- Carries the outer bearing of a swinging toe frame, and its end stops, beside the ball of the foot.
- Datum: the toe axis at this piece's outer face; distances run rearward and up.
- Bearing: 608, 8 × 22 × 7, put in from the outer face.
- Sole plate: its top is 20 below the axis and it begins 23 behind. On a line 5 inboard it has 4.5 mm holes at 29 and 45 and a 5 mm pin hole at 37.
- Stops: M4 screws 17 from the axis on the rear side, at −20°, 10° and 40° to horizontal.
- Also M4: a strap at (26, 2), a sensor holder at (38.4, −5.5), and a guard whose screws run fore and aft at heights 29 and 40, its back face 40 behind the axis.
- Width: 14 between the foot and the outer face. An arm turns 2 outside that face.
- Load: 4 N m on a stop, 235 N.
- Yearly need: 40.

A true bearing seat, stops at a fixed radius and screws from three directions call for a solid block. I mill it from 6061-T6, 10 mm thick, with outline and seat in one set-up so that they agree.

The seat is 21.99 mm for a light press and 7 mm deep. Behind it an 18 mm bore leaves a shoulder that touches only the outer ring. The nose is round about the axis at 16 mm radius, which leaves 5 mm of wall and keeps the gap to the toe frame swinging in front of it constant. The stop threads lie 4 mm from the seat.

The base reaches back to 50 mm. Two M4 threads, 11 mm deep and 16 mm apart, take the stop's 4 N m as about 250 N each, and a pin between them fixes the position. A tower 6 mm thick rises to 45 mm for the guard. A 12 mm window saves weight.

The model, in FreeCAD:

```python
"""Bearing block. Holds the 608 bearing, the toe sensor and the toes' stops, with a spare hole for the short range; the origin is the middle of the seat's mouth."""

import math
import FreeCAD as App
import Part
from FreeCAD import Vector

M4 = 4
PIN = 5
LEAD_IN, EASE = 0.4, 2  # chamfer of the seat, radius of the tower's top corners
TOE_OVER_SOLE = 20
TOE_TRAVEL, SHORT_TRAVEL = 60, 30  # degrees from the toes fully bent to straight; and with the stop moved for stiff toes
STOP_RADIUS = 17
STRAIGHT_STOP, BENT_STOP = -20, 10  # their angles on the bearing block
SOLE_SHORT = 23
BLOCK_THICK, BLOCK_BOSS = 10, 16  # its nose is round about the toe axis, so no gap closes on it
BLOCK_FILLET = 6
BLOCK_BACK = 50
TOWER_Y = (40, 46)
TOWER_TOP = 45
BLOCK_WINDOW, BLOCK_WINDOW_AT = 12, (38, 6)  # saves weight
BLOCK_SCREW_Y, BLOCK_THREAD, BLOCK_PIN_Y, BLOCK_PIN_DEPTH = (29, 45), 11, 37, 7
BEARING_D = 22
BEARING_WIDTH = 7
BEARING_SEAT, BEARING_SHOULDER = BEARING_D - 0.01, 18  # an M7 seat whose shoulder touches the outer ring only
GUARD_SCREW_Z = (29, 40)
FOREFOOT_SCREW = (26, 2)
HOLDER_SCREW = (38, 8)

X, Y, Z = Vector(1, 0, 0), Vector(0, 1, 0), Vector(0, 0, 1)


def polar(radius, angle):
    return App.Rotation(X, angle).multVec(Vector(0, radius, 0))


STOP_HOLES = [polar(STOP_RADIUS, angle) for angle in (STRAIGHT_STOP, BENT_STOP, BENT_STOP + TOE_TRAVEL - SHORT_TRAVEL)]
HOLDER_HOLE = App.Rotation(X, STRAIGHT_STOP).multVec(Vector(0, *HOLDER_SCREW))


def outline(*corners):
    """A face through corners (y, z) or (y, z, radius)."""
    points = [Vector(0, y, z) for y, z, *_ in corners]
    ends, edges = [], []
    for i, (_, _, *radius) in enumerate(corners):
        corner = points[i]
        if not radius:
            ends.append((corner, corner))
            continue
        r = radius[0]
        back = (points[i - 1] - corner).normalize()
        ahead = (points[(i + 1) % len(points)] - corner).normalize()
        half = back.getAngle(ahead) / 2
        start = corner + back * (r / math.tan(half))
        end = corner + ahead * (r / math.tan(half))
        middle = corner + (back + ahead).normalize() * (r / math.sin(half) - r)
        edges.append(Part.Arc(start, middle, end).toShape())
        ends.append((start, end))
    for i in range(len(ends)):
        edges.append(Part.LineSegment(ends[i - 1][1], ends[i][0]).toShape())
    return Part.Face(Part.Wire(Part.sortEdges(edges)[0]))


def lug(start, radius, end):
    """A face from a straight root (end to start), anticlockwise round a boss at the origin."""
    start, end = Vector(0, *start), Vector(0, *end)
    top = Vector(0, 0, radius)
    bottom = polar(radius, math.degrees(math.atan2(end.z, end.y) - math.acos(radius / end.Length)))
    return Part.Face(Part.Wire([
        Part.LineSegment(start, top).toShape(),
        Part.Arc(top, Vector(0, -radius, 0), bottom).toShape(),
        Part.LineSegment(bottom, end).toShape(),
        Part.LineSegment(end, start).toShape(),
    ]))


def holes(diameter, *centres):
    return [Part.makeCylinder(diameter / 2, BLOCK_THICK, centre, -X) for centre in centres]


base, (near, far), middle = -TOE_OVER_SOLE, TOWER_Y, -BLOCK_THICK / 2

nose = lug((SOLE_SHORT, BLOCK_BOSS), BLOCK_BOSS, (SOLE_SHORT, base))
body = outline((SOLE_SHORT, base), (BLOCK_BACK, base), (BLOCK_BACK, 0, BLOCK_FILLET), (far, BLOCK_BOSS, 20), (far, TOWER_TOP, EASE), (near, TOWER_TOP, EASE), (near, BLOCK_BOSS, BLOCK_FILLET), (SOLE_SHORT, BLOCK_BOSS))
block = nose.extrude(-X * BLOCK_THICK).fuse(body.extrude(-X * BLOCK_THICK)).removeSplitter()
block = block.cut(holes(M4, Vector(0, *FOREFOOT_SCREW), HOLDER_HOLE, *STOP_HOLES) + holes(BLOCK_WINDOW, Vector(0, *BLOCK_WINDOW_AT)))

block = block.cut(Part.makeCylinder(BEARING_SEAT / 2, BEARING_WIDTH, Vector(), -X))
block = block.cut(Part.makeCylinder(BEARING_SHOULDER / 2, BLOCK_THICK, Vector(), -X))
mouth = [
    edge for edge in block.Edges
    if isinstance(edge.Curve, Part.Circle)
    and abs(edge.Curve.Radius - BEARING_SEAT / 2) < 0.01
    and abs(edge.CenterOfMass.x) < 0.01
]
block = block.makeChamfer(LEAD_IN, mouth)

screws = [Part.makeCylinder(M4 / 2, BLOCK_THREAD, Vector(middle, y, base), Z) for y in BLOCK_SCREW_Y]
pin = Part.makeCylinder(PIN / 2, BLOCK_PIN_DEPTH, Vector(middle, BLOCK_PIN_Y, base), Z)
guard_screws = [Part.makeCylinder(M4 / 2, far - near, Vector(middle, near, z), Y) for z in GUARD_SCREW_Z]
block = block.cut(screws + [pin] + guard_screws)

result = block
Part.show(result)
```
